This skin closes a robot's underside. Datum: the floor under its neck; x sideways, y rearward, z up, in mm.

The cover above ends at z 77 in a three-lobed outline, 600 wide, from y −302 to 281. An arched groove over each lobe, 1.2 deep, cut by a 10 ball, crosses that edge at (±132, −301), (±278, −48) and (±147, 187); carry it on down the sides. Five M4 standoffs end at z 35: (±70, −255), (±147, 101), (0, 110).

Leave room for:
- castors sweeping 87 circles at (±176, −235), (±160, 38), (±70, 185)
- tyres 140 × 44 at (±190, −85), moving 12 up and down, with 76 brakes on their axis, x 146 to 166
- screw heads at (±126, −41.5), down to z 35
- a dock block 94 wide at y 281, from z 46 up
- sensor beams from z 46 at (±256, −164) and (0, 220), leaning 40° outward, the front pair 65° from ahead, the third rearward.

Keep 30 clear of the floor. Expect shoes and mops. 120 a year.

A shallow tray, 600 mm wide, at 120 a year suits vacuum forming: one cheap mould, 4 mm ABS sheet, which thins to about 3 mm as it is drawn, then routing and paint. The sides widen toward the top, so the tray leaves its mould freely. Ribs in the mould carry the cover's grooves on down the sides.

The floor lies at z 32 to 35, so its inner face meets the standoffs. A 10 mm radius joins it to the sides, which stop 0.5 mm below the cover. Five 5.5 mm holes take the screws.

The router cuts everything else. Castors get 92 mm holes, 2.5 mm more than their sweep on every side. Each tyre gets 58 × 140 mm, 7 mm clear on each flank, and this runs into a second opening for the brake, which dips through the floor. Holes of 22 mm clear the screw heads. Three 10 × 22 mm windows lie 9 mm outward of the sensors, where the leaning beams cross the floor. A notch 96 mm wide clears the dock block.

CAD program (CadQuery, mm):

```python
"""Base rim."""

import math
import cadquery as cq

CLEAR = {2: 2.4, 2.5: 2.9, 3: 3.4, 4: 4.5, 5: 5.5, 6: 6.6, 8: 9}  # ISO 273 clearance holes
SEAM = 0.5  # between two shells
RIM = ((30, 290, -292, 271, 0.158), (48, 297, -299, 278, 0.156), (77, 300, -302, 281, 0.155), (100, 302, -304, 283, 0.155))
WALL = 3
RIM_Z, RIM_R = 32, 10
COVER_Z = 77
BASE_Y, LOBES = -52, (60, 180, 300)  # the lobes stand round this centre, at these angles from the front
ARCH_OFFSET, ARCH_BALL, ARCH_DEPTH = 239, 10, 1.2  # the groove over each lobe
CASTORS = ((176, -235), (-176, -235), (70, 185), (-70, 185), (160, 38), (-160, 38))  # the last pair takes a push from the side
CASTOR_ROOM = 92
WHEEL_D = 140
WHEEL_W = 44
TRACK = 380
AXLE_Y = -85
BRAKE_D, BRAKE_L, BRAKE_X = 76, 19, 146.5
SWING_X = 126
NOSE_Y = -40
ROD_Y = NOSE_Y - 1.5
BUFFER_D = 22
RIM_POSTS = ((70, -255), (-70, -255), (147, 101), (-147, 101), (0, 110))
DOCK_Y = 281
DOCK_Z = 58
DOCK_W = 94
DOCK_H = 12
CLIFFS, CLIFF_Z, CLIFF_LEAN = ((256, -164, 65), (-256, -164, -65), (0, 220, 180)), 46, 40
CLIFF_WINDOW = (10, 22)


def spline_of(rows):
    """The curvatures of a natural spline through the rows."""
    steps = [b[0] - a[0] for a, b in zip(rows, rows[1:])]
    factors, bends = [0], [[0] * 5]
    for a, b, c, g, h in zip(rows, rows[1:], rows[2:], steps, steps[1:]):
        pivot = 2 * (g + h) - g * factors[-1]
        factors.append(h / pivot)
        bends.append([(6 * ((r - q) / h - (q - p) / g) - g * m) / pivot for p, q, r, m in zip(a, b, c, bends[-1])])
    bends.append([0] * 5)
    for k in range(len(rows) - 2, 0, -1):
        bends[k] = [m - factors[k] * n for m, n in zip(bends[k], bends[k + 1])]
    return bends


RIM_BENDS = spline_of(RIM)


def row_at(z):
    k = min(max(sum(r[0] <= z for r in RIM) - 1, 0), len(RIM) - 2)
    h = RIM[k + 1][0] - RIM[k][0]
    t = (z - RIM[k][0]) / h
    return [p * (1 - t) + q * t - h * h * t * (1 - t) * (m * (2 - t) + n * (1 + t)) / 6 for p, q, m, n in zip(RIM[k], RIM[k + 1], RIM_BENDS[k], RIM_BENDS[k + 1])]


def section(z):
    """The skin's outline at height z: a function of the angle from the front toward +x."""
    _, half, front, back, lobes = row_at(z)

    def unit(angle):
        a = math.radians(angle)
        r = 1 - lobes * math.cos(3 * a)
        return r * math.sin(a), -r * math.cos(a)

    xs, ys = zip(*map(unit, range(181)))
    wide, low, high = max(xs), min(ys), max(ys)

    def point(angle):
        x, y = unit(angle)
        u, v = x / wide, 2 * (y - low) / (high - low) - 1
        return cq.Vector(half * u, (back - front) / 2 * v + (back + front) / 2, z)

    return point


def normal(z, angle):
    here = section(z)
    return (here(angle + 0.5) - here(angle - 0.5)).cross(section(z + 0.5)(angle) - section(z - 0.5)(angle)).normalized()


def inside(z, angle, inset):
    """The point at height z that lies inset under the skin."""
    source = z
    for _ in range(3 if inset else 0):
        source = round(z + inset * normal(source, angle).z, 1)
    out = normal(source, angle)
    point = section(source)(angle) - out * inset
    up = cq.Vector(0, 0, 1) - out * out.z
    return point + up * ((z - point.z) / up.z)


def skin(low, high, inset=0, step=9, around=36, seam=185):
    """The solid under a skin between two heights."""
    count = max(round((high - low) / step), 3)
    levels = [low + (high - low) * k / count for k in range(count + 1)]
    rings = [[inside(z, seam + 360 * k / around, inset) for k in range(around)] for z in levels]
    return cq.Solid.makeLoft([
        cq.Wire.assembleEdges([cq.Edge.makeSpline(ring, periodic=True, parameters=list(range(around + 1)))])
        for ring in rings
    ])


def arch(lobe, side, z):
    """Centre at height z of the ball that grooves one flank of a lobe."""
    way = cq.Vector(math.sin(math.radians(lobe)), -math.cos(math.radians(lobe)), 0)
    outline = section(z)
    near, far = 0, 1
    for _ in range(14):
        half = (near + far) / 2
        if (outline(lobe + side * 60 * half) - cq.Vector(0, BASE_Y, z)).dot(way) > ARCH_OFFSET:
            near = half
        else:
            far = half
    angle = lobe + side * 60 * near
    return outline(angle) - normal(z, angle) * (ARCH_DEPTH - ARCH_BALL / 2)


def rim_arches():
    flanks = [(arch(lobe, side, RIM_Z + 14), arch(lobe, side, COVER_Z)) for lobe in LOBES for side in (-1, 1)]
    return [(low - (high - low) * 0.5, (high - low).normalized()) for low, high in flanks]


def rim_form(inset, high):
    return cq.Workplane(obj=skin(RIM_Z + inset, high, inset)).faces("<Z").edges().fillet(RIM_R - inset)


def rounded(plane, points, width, length, radius):
    """Upright blocks with rounded corners, through the floor"""
    return plane.pushPoints(points).rect(width, length).extrude(RIM_Z + WALL + 3).edges("|Z").fillet(radius)


ROD_HOLES = [(SWING_X, ROD_Y), (-SWING_X, ROD_Y)]

rim = rim_form(0, COVER_Z - SEAM)
for low, way in rim_arches():
    outward = cq.Vector(low.x, low.y - BASE_Y, 0)
    plane = cq.Plane(origin=low, xDir=outward - way * way.dot(outward), normal=way)
    rim = rim.cut(cq.Workplane(plane).circle(ARCH_BALL / 2).extrude(55))
rim = rim.cut(rim_form(WALL, COVER_Z + 10))

# Where wheels and castors pass the floor
rim = rim.cut(cq.Workplane("XY").pushPoints(CASTORS).circle(CASTOR_ROOM / 2).extrude(RIM_Z + WALL + 3))
rim = rim.cut(rounded(cq.Workplane("XY"), [(TRACK / 2, AXLE_Y), (-TRACK / 2, AXLE_Y)], WHEEL_W + 14, WHEEL_D, 10))
brakes = [(side * (BRAKE_X + BRAKE_L - 2), AXLE_Y) for side in (-1, 1)]
rim = rim.cut(rounded(cq.Workplane("XY"), brakes, 2 * BRAKE_L + 4, BRAKE_D, 6))

# Where the drop sensors look through the floor
reach = (CLIFF_Z - RIM_Z - WALL) * math.tan(math.radians(CLIFF_LEAN))
for x, y, angle in CLIFFS:
    place = cq.Workplane("XY").transformed(offset=(x, y, 0), rotate=(0, 0, 180 + angle))  # y points the way the beam leans
    rim = rim.cut(rounded(place, [(0, reach)], *CLIFF_WINDOW, 4))

floor = cq.Workplane("XY", origin=(0, 0, RIM_Z - 1))
rim = rim.cut(floor.pushPoints(ROD_HOLES).circle(BUFFER_D / 2).extrude(WALL + 2))
rim = rim.cut(floor.pushPoints(RIM_POSTS).circle(CLEAR[5] / 2).extrude(WALL + 2))

dock_low = DOCK_Z - DOCK_H - 1
rim = rim.cut(
    cq.Workplane("XY")
    .box(DOCK_W + 2, 35, COVER_Z - dock_low, centered=(True, False, False))
    .translate((0, DOCK_Y - 25, dock_low))
)

result = rim
```
